A lying board for supply, relays and probe inputs in a door instrument; 20,000 yearly. Positions are (x, y) in mm, from the front's centre line and rearward from its face.

- Housing: 147 wide inside at y 10, narrowing to 145.2 at the rear wall, y 114. Side catches at y 14.5 to 38.5 bend inward to x ±69.7.
- Supports with M3 inserts, knurled shank 4.28: x -35.6 and 52, y 27 and 78.
- Link header: eight pins, pitch 2.54, at (33, 25.04).
- Terminals: eleven pins, pitch 7.62, centred (-28, 106). Poles 6-7, 8-9 and 10-11 are separate 220 V circuits.
- D socket, centred x 44: 13 pins at y 103.46, 12 at 106.3, pitch 2.77; board locks 47.04 apart at y 104.88.
- Wire clip: 4.8 hole at (-44, 40).
- Mains header: JST VH, three ways, pitch 3.96, the middle one unused, at (-61, 72).

Each rear connector is pushed forward with 80 N. The front must stay behind y 17.

Relays, terminals and probe circuits need area, so the board fills the housing: 144.6 wide, with about 0.3 at each side near the rear wall, and ending 0.3 short of that wall. It is 1.6 mm FR4, drilled and routed.

In front of y 41 it narrows to 136. At full width its edge would be at 72.3, and the catches bend in to 69.7; now they have at least 1.7 to spare.

Four 4.2 holes take the knurled inserts, which pass the connectors' push into the supports. Link and socket pins get 1.0 holes, terminal pins 1.4, the board locks 3.2 and the clip 4.8. The mains header gets three 1.7 holes, in a row across the board: its 1.14 square pins measure 1.61 over their corners, 0.21 too much for the terminals' size.

The relays have no holes yet, so they can't be soldered in: neither their type nor their places are settled. That choice is the lead engineer's, and their holes must be added from the circuit layout before the board is made.

Two slots, 18 x 1.5, run between poles 7 and 8 and between 9 and 10. They break the surface path between the three relay circuits, where the pins stand only 7.62 apart. Outline corners are rounded by 1.5 for the router.

The model, in OpenSCAD:

```openscad
// Main board.

$fn = 96;

WALL = 2;
OVERLAY_T = 0.5;
DIGIT_Y = OVERLAY_T + 0.1;
DIGIT_T = 10;
REAR_Y = 116;
COLLAR_Y = 41;
BOARD_T = 1.6;
DISPLAY_Y = DIGIT_Y + DIGIT_T;
DISPLAY_BACK = DISPLAY_Y + BOARD_T;
MAIN_W = 144.6;
MAIN_FRONT = 21;
MAIN_NOSE_W = 136;
CORNER_R = 1.5;
END_PLAY = 0.3;
INNER_Y = REAR_Y - WALL;
LINK_X = 33;
CREEPAGE_SLOT_L = 18;
CREEPAGE_SLOT_W = 1.5;
FIX_X = [-35.6, 52];
LUG_Y = 27;
SPACER_Y = 78;
INSERT_HOLE = 4.2;
CLIP_AT = [-44, 40];
CLIP_HOLE = 4.8;
MAINS_AT = [-61, 72];
MAINS_PITCH = 3.96;
MAINS_WAYS = 3;
MAINS_HOLE = 1.7;  // for pins 1.14 square, 1.61 over their corners
PIN_HEADER_P = 2.54;  // pitch of the pins and of the rows
PIN_HEADER_N = 8;  // pins in a row
PIN_HEADER_BAR = 2.54;  // thickness of the plastic bar along the pins
PIN_HEADER_BACK = 1.5;  // from the front board row to the bar, when angled
PIN_SOCKET_HIGH = 8.5;  // length of the header's mating socket, rearward from the upright display board
LINK_Y = DISPLAY_BACK + PIN_SOCKET_HIGH + END_PLAY + PIN_HEADER_BAR + PIN_HEADER_BACK;
TERMINAL_X = -28;
TERMINAL_PITCH = 7.62;
POLES = 11;
DSUB_X = 44;
DSUB_SCREWS = 47.04;
DSUB_PITCH = 2.77;
DSUB_ROWS = 2.84;
EPS = 0.1;

function row(count, pitch, y = 0) =
    [for (n = [0 : count - 1]) [(n - (count - 1) / 2) * pitch, y]];

LINK_PINS = row(PIN_HEADER_N, PIN_HEADER_P);
TERMINAL_PINS = row(POLES, TERMINAL_PITCH, -10);
DSUB_PINS = concat(row(13, DSUB_PITCH, -7.7 - DSUB_ROWS), row(12, DSUB_PITCH, -7.7));
DSUB_LOCKS = row(2, DSUB_SCREWS, -7.7 - DSUB_ROWS / 2);
MAINS_PINS = row(MAINS_WAYS, MAINS_PITCH);

// A rectangle by its four sides.
module between(u0, u1, v0, v1) {
    translate([u0, v0]) square([u1 - u0, v1 - v0]);
}

module holes(points, d) {
    for (p = points) translate(p) circle(d = d);
}

// A slot along y, by its overall size.
module slot(l, w) {
    hull()
        for (s = [-1, 1]) translate([0, s * (l - w) / 2]) circle(d = w);
}

module outline() {
    // outer corners, then inner ones
    offset(r = -CORNER_R) offset(delta = CORNER_R)
        offset(r = CORNER_R) offset(delta = -CORNER_R)
            union() {
                between(-MAIN_W / 2, MAIN_W / 2, COLLAR_Y, INNER_Y - END_PLAY);
                // narrower where the door catches bend in
                between(-MAIN_NOSE_W / 2, MAIN_NOSE_W / 2, MAIN_FRONT, COLLAR_Y + EPS);
            }
}

module board() {
    linear_extrude(BOARD_T)
        difference() {
            outline();
            translate([LINK_X, LINK_Y]) holes(LINK_PINS, 1);
            translate([DSUB_X, INNER_Y]) {
                holes(DSUB_PINS, 1);
                holes(DSUB_LOCKS, 3.2);
            }
            translate([TERMINAL_X, REAR_Y]) holes(TERMINAL_PINS, 1.4);
            holes([for (x = FIX_X, y = [LUG_Y, SPACER_Y]) [x, y]], INSERT_HOLE);
            holes([CLIP_AT], CLIP_HOLE);
            translate(MAINS_AT) holes(MAINS_PINS, MAINS_HOLE);
            // between the circuits on poles 6-7, 8-9 and 10-11
            translate([TERMINAL_X + TERMINAL_PITCH / 2, REAR_Y - 5.5])
                for (n = [6, 8])
                    translate(TERMINAL_PINS[n]) slot(CREEPAGE_SLOT_L, CREEPAGE_SLOT_W);
        }
}

board();
```
